Five crossbars hold up the slatted bed of a laser cutter. Please design the crossbar.

It spans between two upright 20 x 40 mm side profiles with inner faces 1,280 mm apart. Each side has two 5.5 mm clearance holes for M5 screws at every crossbar, 10 mm above and below its mid-height. The tops of sides and crossbars are level.

Thin slats on edge rest on the crossbar at a 12 mm pitch. They have notches 21 mm wide and 6 mm deep that drop over it. A 1 mm sheet rack that spaces the slats lies against one side. It has M5 holes 10 mm below the top, at 6 mm and ±510 mm from mid-length.

The worst-loaded crossbar carries 70 N, evenly spread, from slats and a 20 kg sheet. It may sag 1 mm. Smoke and cutting debris fall on it. We make 200 a year.

Sag governs this part, so I use 20 x 40 slotted profile in 6063-T6, standing upright. Under 70 N it bends 5 x 70 x 1280³ / (384 x 69,000 x 47,600) = 0.6 mm, and its own weight adds about 0.1 mm. Lying flat it would bend over 2 mm and miss the limit.

The 20 mm width enters the slats' 21 mm notches with 0.5 mm to spare on each side. The upper side slot is 10 mm below the top, exactly where the rack's screws come, so slot nuts hold the rack and no cross holes are needed.

The bar is sawn to 1,280 mm. Its two cores are 4.2 mm in diameter, the tapping size for M5, and lie 10 mm above and below the middle. Both ends are tapped 18 mm deep. Two screws at each end also stop the bar from twisting.

The model, in build123d:

```python
"""Bed bearer."""

import math
from build123d import *

CELL = 20
HALF = CELL / 2
PROFILE_R = 1.5
CORE_D = 4.2  # tap drill of M5
LIP = 1.6
SLOT_SHAPE = [(4.3, 0), (3.1, 1.2), (3.1, LIP), (5.5, LIP), (5.5, 3.4), (2.8, 6.1)]  # half width, depth
VOID_SHAPE = [(8.2, 2.7), (6.2, 2.7), (2.8, 6.1)]  # a quarter of the 20 x 40's middle void
PITCH = {3: 0.5, 4: 0.7, 5: 0.8}
BED_W = 1320
BED_SLOTS = (-HALF, HALF)


def hole(at, along, d, depth, tap=None, tap_depth=None, pitch=None):
    """A drilled hole, tapped or not, as drill() takes it."""
    sizes = {"at": list(at), "along": list(along), "d": d, "depth": depth, "tap": tap, "tap_depth": tap_depth, "pitch": pitch}
    return {key: value for key, value in sizes.items() if value is not None}


def tapped(at, along, d, deep):
    return hole(at, along, round(d - PITCH[d], 1), deep + 3 * PITCH[d], d, deep)


def tapped_cores(length, cores=(0,)):
    return [tapped((s * length / 2, 0, h), (-s, 0, 0), 5, 18) for s in (-1, 1) for h in cores]


X = Vector(1, 0, 0)
Z = Vector(0, 0, 1)
BEARER_HOLES = tapped_cores(BED_W - 2 * CELL, BED_SLOTS)
ON_BASE = (Align.CENTER, Align.CENTER, Align.MIN)
CUT = Mode.SUBTRACT


def at(origin, z=Z, x=None):
    """The place at origin whose z axis, and x axis if given, point those ways."""
    return Location(Plane(Vector(origin), x_dir=x if x is not None else (X if abs(Vector(z).X) < 0.5 else Z), z_dir=z))


def boss(origin, along, d, length, mode=Mode.ADD):
    with Locations(at(origin, along)):
        Cylinder(d / 2, length, align=ON_BASE, mode=mode)


def bore(origin, along, d, length, up=None):
    boss(origin, along, d, length, CUT)
    if up is not None:
        with Locations(at(origin, along, up) * Rot(Z=-45)):
            Box(d / 2, d / 2, length, align=Align.MIN, mode=CUT)  # a large hole that is printed lying is a teardrop


def drill_point(d):
    return d / 2 / math.tan(math.radians(59))


def drill(holes):
    """Holes that end in a 118 degree point; a thread is plain, at its major diameter."""
    for h in holes:
        start, along = Vector(h["at"]), Vector(h["along"])
        with BuildSketch(Plane(at(start, along) * Rot(X=90))) as half:
            Polygon((0, 0), (h["d"] / 2, 0), (h["d"] / 2, h["depth"]), (0, h["depth"] + drill_point(h["d"])), align=None)
        revolve(half.sketch, Axis(start, along), mode=CUT)
        if "tap" in h:
            bore(start, along, h["tap"], h["tap_depth"])


def profile_section(cells):
    """Outline (w, h, and a radius at the four corners), voids and cores of a profile of so many 20 mm cells."""
    cores = [CELL * k - HALF * (cells - 1) for k in range(cells)]
    groove = [(-s, deep) for s, deep in SLOT_SHAPE] + SLOT_SHAPE[::-1]
    side = [(HALF - deep, h + s) for h in cores for s, deep in groove] + [(HALF, HALF * cells, PROFILE_R)]
    end = [(-s, HALF * cells - deep) for s, deep in groove] + [(-HALF, HALF * cells, PROFILE_R)]
    upper = VOID_SHAPE + [(-w, h) for w, h in VOID_SHAPE[::-1]]
    return side + end + [(-p[0], -p[1], *p[2:]) for p in side + end], [upper + [(-w, -h) for w, h in upper]] * (cells - 1), cores


cells = 2
length = BED_W - 2 * CELL
holes = BEARER_HOLES

outline, voids, cores = profile_section(cells)
with BuildPart() as bar:
    with BuildSketch(Plane.YZ) as section:
        Polygon(*[p[:2] for p in outline], align=None)
        fillet([v for v in section.vertices() if abs(v.X) + abs(v.Y) > HALF * (cells + 1) - 0.1], PROFILE_R)
        for void in voids:
            Polygon(*void, align=None, mode=CUT)
        with Locations(*[(0, h) for h in cores]):
            Circle(CORE_D / 2, mode=CUT)
    extrude(amount=length / 2, both=True)
    drill(holes)

result = bar.part
```
